A cross shaft in a mower, 300 a year, turns to raise the cutting deck: an actuator pulls with up to 1000 N on two levers, 85 mm long, set 12.5 mm to each side of a point 150 mm right of the machine's middle, and two arms 205 mm either side of the middle carry the deck. It hangs between frame rails whose inner faces are 221 mm from the middle, on 12 mm pins that stand 14 mm inward, each with a 1.1 mm clip next to the rail and a plain bush of 14 mm outside diameter, 12 mm long including a 1 mm flange. The motor's casing comes within 17 mm of the shaft's axis, and wet grass gets everywhere.

A tube suits this shaft, because its ends can house the bushes. S355 tube of 20 mm with 3.5 mm walls is sawn to 435.6 mm, and its 10 mm radius leaves 7 mm to the motor's casing.

The actuator's 1000 N acts about 62 mm from one bush and bends the tube by 53 N m, or 82 MPa. Its torque of 85 N m adds 66 MPa of shear if all of it runs to the far arm. Together that makes about 140 MPa against a yield of 355.

The length leaves 3.2 mm between tube and rail at each end. The bush's flange takes 1 mm, the clip 1.1 mm, and the rest is play for welding and paint.

Both ends are reamed to 14 mm, 14 mm deep, which is 3 mm more than the bush's body needs. This is done after the arms are welded on, since their heat would distort finished seats.

CAD program (CadQuery, mm):

```python
"""Lift tube. Ties the two arms together; reamed at both ends for flanged bushes.
Drawn along z from its right end; the machine's middle is at z = 217.8."""

import cadquery as cq

SLEEVE_D, SLEEVE_WALL = 20, 3.5  # the tube's outside diameter and wall
LIFT_TUBE_X = 217.8
PIVOT_BUSH_D = 14
PIVOT_BUSH_L = 12


def round_tube(diameter, wall, length):
    return cq.Workplane("XY").circle(diameter / 2).circle(diameter / 2 - wall).extrude(length)


tube = round_tube(SLEEVE_D, SLEEVE_WALL, 2 * LIFT_TUBE_X)
ream = cq.Workplane("XY").circle(PIVOT_BUSH_D / 2).extrude(PIVOT_BUSH_L + 2)

result = tube.cut(ream).cut(ream.translate((0, 0, 2 * LIFT_TUBE_X - (PIVOT_BUSH_L + 2))))
```
